One of four legs under a 16.5 kg drone. The legs are also its only landing springs. Origin: the middle of the cross tube that holds the leg; y points outward, z up.

- Upper end: a 16 mm bore along y, from its stop at y = 46 to its mouth at y = 95. An upright M4 bolt crosses it at y = 56, and an M3 screw along x at y = 74.
- Lower end: an upright 16 mm bore in the skid's fitting, its floor at (21, 310, -335) and its mouth at z = -315. An M3 screw crosses it along y at z = -324.
- Standing load: 41 N a leg.
- Landing at 1 m/s: 8.3 J over the four legs, with no lasting bend.
- Outdoor use. 300 a year of this hand.

A leg that is also a spring wants a high yield stress more than stiffness, so I take 7075-T6 tube, 5/8 inch (15.875 mm) by 1.2 mm, which slides into both 16 mm bores.

The tube leaves the cross tube level, turns down in three bends and runs into the upright fitting with a fourth. The last long stretch also moves 21 mm along x to meet the fitting. All bends have a 120 mm radius, 7.6 times the diameter, to be gentle on a hard alloy.

Standing, the load acts 215 mm out from the cross tube's mouth: 41 × 215 / 189 mm³ = 47 MPa. The alloy yields near 500 MPa, so a leg can take about ten times its standing load. I estimate 12 J for the four before they set, which a drop test must confirm. The M3 hole near the top runs sideways, on the neutral axis, and the M4 hole lies deep inside the bore.

The part in build123d (millimetres):

```python
"""Right leg."""

import functools
from build123d import *

BELLY_Z = 362
M3_CLEAR, M4_CLEAR = 3.4, 4.5
GEAR_X, GEAR_Y = 66, 56
CROSS_TUBE = 20
LEG_START = 46
LEG_PIN_Y = 74
LEG_D, LEG_WALL, LEG_BEND_R = 15.875, 1.2, 120  # 5/8 inch tube
LEG_TOP_Z = BELLY_Z - CROSS_TUBE / 2
SKID_Y = 310
SKID_Z = 10
TEE_X = 87
TEE_FLOOR = 7
TEE_SCREW_H = 18
LEG_CORNERS = [(GEAR_X, LEG_START, LEG_TOP_Z), (GEAR_X, 142, LEG_TOP_Z), (GEAR_X, 238, 278), (GEAR_X, 293, 198), (TEE_X, SKID_Y, 56), (TEE_X, SKID_Y, SKID_Z + TEE_FLOOR)]
LEG_PATH = [Vector(corner) - Vector(GEAR_X, 0, LEG_TOP_Z) for corner in LEG_CORNERS]  # from the middle of the cross tube
LEG_SCREW = LEG_PATH[-1] + Vector(0, 0, TEE_SCREW_H - TEE_FLOOR)


@functools.cache
def make_right_leg():
    with BuildPart() as leg:
        with BuildLine() as path:
            FilletPolyline(LEG_PATH, radius=LEG_BEND_R)
        with BuildSketch(Plane(LEG_PATH[0], z_dir=(0, 1, 0))):
            Circle(LEG_D / 2)
            Circle(LEG_D / 2 - LEG_WALL, mode=Mode.SUBTRACT)
        sweep(path=path.line)
        with Locations((0, GEAR_Y)):
            Cylinder(M4_CLEAR / 2, 2 * LEG_D, mode=Mode.SUBTRACT)
        with Locations((0, LEG_PIN_Y)):
            Cylinder(M3_CLEAR / 2, 2 * LEG_D, rotation=(0, 90, 0), mode=Mode.SUBTRACT)
        with Locations(LEG_SCREW):
            Cylinder(M3_CLEAR / 2, 2 * LEG_D, rotation=(90, 0, 0), mode=Mode.SUBTRACT)
    return leg.part


result = make_right_leg()
```
